A robot's shoulder reducer hangs under a 20 mm flange, and this part joins the two, centres them and carries the upper bearing of the fast input shaft. Take the flange's underside as z = 0, up positive. The flange has an Ø84 bore and twelve M5 screws on Ø128. The reducer's outer ring is Ø138; its flexible cup has a rim of the same diameter whose top lies at z = -3, firm outside Ø109. Inside that, a thin diaphragm moves 0.2 mm each way and must stay free. An O-ring of 116 mm bore lies in the rim. The Ø45 shaft turns at 3,720 rpm in a 58 × 7 mm bearing with non-contact seals at z = 10 to 17; a pulley hub begins at z = 23.5. The joint sees 200 N m in an emergency stop. Grease must stay in, but the case has to breathe. We need 300 a year.

Everything here is round and concentric, so the part is turned from C45 and drilled. Steel expands with the bearing and the reducer ring, and blackening leaves the fits at size.

An Ø83.96 pilot, 9 mm high, enters the flange. Below, a lip of Ø142 reaches 1.5 mm down round the cup's Ø138 rim, so one piece centres both. The 3 mm web between them clamps the cup only outside Ø109. Further in, the face is cut back 1 mm, five times the diaphragm's movement.

The twelve clearance holes let the M5 screws squeeze flange, web and rim together. At 200 N m each screw's share is 200 / (0.064 × 12) = 260 N, which friction has to carry.

The hub rises to z = 22, 1.5 mm short of the pulley. Its bearing seat is 0.02 mm under size and ends in a shoulder at z = 17. Above that, 0.5 mm stays free round the shaft, and there the case breathes, past the bearing's seals, which hold the grease back.

CAD program (CadQuery, mm):

```python
"""Shoulder cover."""

import cadquery as cq

CLEAR = {3: 3.4, 4: 4.5, 5: 5.5, 6: 6.6, 10: 11}
LEAD_IN = 0.5

lip = 142  # the cover's rim
ring = 138  # outer ring of the crossed-roller bearing
ring_circle = 128
inner = 107  # its inner ring
bolt = 5
shaft = 45  # hollow input shaft
bearing = 58
seal = 52
pilot = 84  # of the cover, in the flange or arm

LIP = 4.5
COVER_WEB = 3
BEARING_WIDTH = 7
HIGH_BEARING = 10
COVER_PILOT = 9
COVER_TOP = 22
FIT = 0.04
PRESS = 0.02
FLEX_RELIEF = 1

shoulder = HIGH_BEARING + BEARING_WIDTH
relief = FLEX_RELIEF - COVER_WEB

# Radii
hub_r = (bearing + 9) / 2
pilot_r = (pilot - FIT) / 2
lip_r = lip / 2
bore_r = (shaft + 1) / 2
seal_r = seal / 2
bearing_r = (bearing - PRESS) / 2
rim_r = (inner + 2) / 2
ring_r = (ring + FIT) / 2

# Half the section, as (radius, z) from the top down
outside = [
    (hub_r - 1, COVER_TOP),
    (hub_r, COVER_TOP - 1),
    (hub_r, COVER_PILOT),
    (pilot_r - LEAD_IN, COVER_PILOT),
    (pilot_r, COVER_PILOT - LEAD_IN),
    (pilot_r, 0),
    (lip_r, 0),
    (lip_r, -LIP + LEAD_IN),
    (lip_r - LEAD_IN, -LIP),
]
inside = [
    (bore_r, COVER_TOP),
    (bore_r, shoulder + 1),
    (seal_r, shoulder + 1),
    (seal_r, shoulder + 0.3),
    (seal_r + 0.3, shoulder),
    (bearing_r, shoulder),
    (bearing_r, relief + LEAD_IN),
    (bearing_r + LEAD_IN, relief),
    (rim_r, relief),
    (rim_r, -COVER_WEB),
    (ring_r, -COVER_WEB),
    (ring_r, -LIP + 0.3),
    (ring_r + 0.3, -LIP),
]

cover = (
    cq.Workplane("XZ")
    .polyline(inside + outside[::-1])
    .close()
    .revolve(360, (0, 0, 0), (0, 1, 0))
)

# RING SCREWS
ring_screws = (
    cq.Workplane("XY")
    .polarArray(ring_circle / 2, 15, 360, 12)
    .circle(CLEAR[bolt] / 2)
    .extrude(-COVER_WEB)
)

result = cover.cut(ring_screws)
```
